Dust rising from a bowl of fluidised kief has to be drawn off sideways, and this part covers the way to the suction hole. Positions are from the bowl's centre and the flat steel deck's top. The bowl's rim is 377 mm across and 12.5 mm high. The suction hole, 36 mm wide, lies 150 mm to the left and 287 mm toward the operator. The deck's left edge is 250 mm away and its front edge 417 mm. Pre-rolls carried overhead pass at a height of 64 mm. Separate side sheets, welded in afterwards, will close the left and right ends; their tabs stand in slots in the deck and keep the part in its place. The dust is combustible, the deck is earthed, and an operator must lift the part off for washing. We build 30 a year.

It has to be low, washable and conductive. I choose 1.5 mm 304 stainless with no floor: the deck serves as one, so the hood lifts off and settled dust is brushed straight into the suction hole.

It reaches from 235 mm left to 54 mm right of the bowl's centre and from 82 to 397 mm before it, which covers the hole. The back is 40 mm high, 24 mm under the passing pre-rolls, and the top falls about 7 mm to the front.

Toward the bowl the top is cut to an arc of 192 mm radius, 3.5 mm outside the rim. There is no wall under the arc. The slot left there, some 23 mm high above the rim, is where the dust goes in. A short rear wall closes only the left end, beyond the arc.

The blank is laser-cut, folded at the back and rolled to a 24 mm nose in front, which is easy to wipe. Inside and lower edge stay bare, so the hood is earthed by standing on the deck. That holds only while the contact is clean: kief is resinous, and a film of it under the edge can insulate the hood. Edge and deck must be wiped clean each time before it goes back, and a meter must then show less than 1 megohm between hood and deck.

CAD program (CadQuery, mm):

```python
"""Hood. Draws the dust off the powder bowl's rim, through the gap under its arc. It has no floor: it lifts off to be washed, and what has settled is brushed off the deck into the spigot.
Its inside and its rim are bare, and the rim stands on the earthed deck.
The bowl's centre lies at x = -320, y = 417; y runs away from the operator, and z = 0 is the deck's top."""

import math
import cadquery as cq


def sin(angle):
    return math.sin(math.radians(angle))


def cos(angle):
    return math.cos(math.radians(angle))


SKIN_T = 1.5
STATION_Y = 417
POWDER_X = -320
HOOD_X0, HOOD_X1 = -555, -266
HOOD_Y0, HOOD_Y1 = 20, 335
HOOD_BACK = 40
HOOD_SLOPE = 1.3
HOOD_NOSE = 24
HOOD_ARC = 192

HOOD_TOP = cq.Plane(
    origin=(0, HOOD_Y1, HOOD_BACK),
    xDir=(1, 0, 0),
    normal=(0, -sin(HOOD_SLOPE), cos(HOOD_SLOPE)),
)


def hood_block(inset):
    """The hood as a solid block, that far inside its outer face."""
    def top(y):
        return y, HOOD_BACK - (inset + (HOOD_Y1 - y) * sin(HOOD_SLOPE)) / cos(HOOD_SLOPE)

    front, rear = HOOD_Y0 + inset, HOOD_Y1 - inset
    return (
        cq.Workplane("YZ", origin=(HOOD_X0, 0, 0))
        .polyline([(rear, 0), top(rear), top(front), (front, 0)])
        .close()
        .extrude(HOOD_X1 - HOOD_X0)
        .faces(">Y").edges(">Z").fillet(2 * SKIN_T - inset)
        .faces("<Y").edges(">Z").fillet(HOOD_NOSE - inset)
    )


bowl = (POWDER_X, (STATION_Y - HOOD_Y1) * cos(HOOD_SLOPE))
wall_end = POWDER_X - math.sqrt(HOOD_ARC ** 2 - (STATION_Y - HOOD_Y1) ** 2) - 2 * SKIN_T
cut_depth = 2 * HOOD_BACK + 1

arc = (
    cq.Workplane(HOOD_TOP)
    .workplane(offset=1)
    .moveTo(*bowl)
    .circle(HOOD_ARC)
    .extrude(-cut_depth)
)
window = (
    cq.Workplane(HOOD_TOP)
    .workplane(offset=1)
    .moveTo(wall_end + 20, 0)
    .rect(40, 8 * SKIN_T)
    .extrude(-cut_depth)
)

hood = hood_block(0).cut(hood_block(SKIN_T)).cut(arc).cut(window)

result = hood
```
